The back of our cabinet comes as two sheets, each 4 mm thick, one above the other. I need something to join their meeting edges in line across the full width, 1,050 mm between the sides.

The lower sheet is in place first; your part slides along its edge from one open end of the body, then the upper sheet slides in the same way. No tools, please. A shelf touches the front of the upper sheet, and its underside is 20 mm above the joint's centre. Behind the sheets there are 15 mm to the wall. The joint carries no real load, but it must stop light and dust and keep thin sheets from bowing apart. It can be seen from inside when the doors are open. We'll use 800 a year.

An H-section does the whole job: each sheet's edge runs in its own slot, and the web keeps their edges 1 mm apart. I'd have it extruded in white PVC and sawn to length, with an even 1 mm wall throughout.

The slots are 4.4 mm wide, which gives a 4 mm sheet 0.2 mm on each face, so it goes in by hand without rattling. Each is 9.5 mm deep, enough to keep hold of a slightly bowed edge.

The section is 20 mm high and 6.4 mm deep. Its front wall stands 1.2 mm proud of the sheets and would foul the shelf's rear edge, but it ends 10 mm below the shelf. At 1,049 mm long it has 0.5 mm free at each end.

CAD program (FreeCAD, mm):

```python
"""Back strip."""

import FreeCAD as App
import Part
from FreeCAD import Vector

WIDTH = 1100
FRAME = 25  # sides, corners, top and bottom
BACK_T = 4
STRIP_H, STRIP_WALL, STRIP_PLAY, STRIP_END_PLAY = 20, 1, 0.2, 0.5  # H-section between the backs
INNER = WIDTH / 2 - FRAME

half_length = INNER - STRIP_END_PLAY
slot_w = BACK_T + 2 * STRIP_PLAY
slots = [
    Part.makeBox(2 * half_length, slot_w, STRIP_H, Vector(-half_length, -slot_w / 2, z))
    for z in (-STRIP_WALL / 2 - STRIP_H, STRIP_WALL / 2)
]
strip_w = BACK_T + 2 * (STRIP_PLAY + STRIP_WALL)
strip = Part.makeBox(
    2 * half_length, strip_w, STRIP_H, Vector(-half_length, -strip_w / 2, -STRIP_H / 2)
).cut(slots)

result = strip
Part.show(result)
```
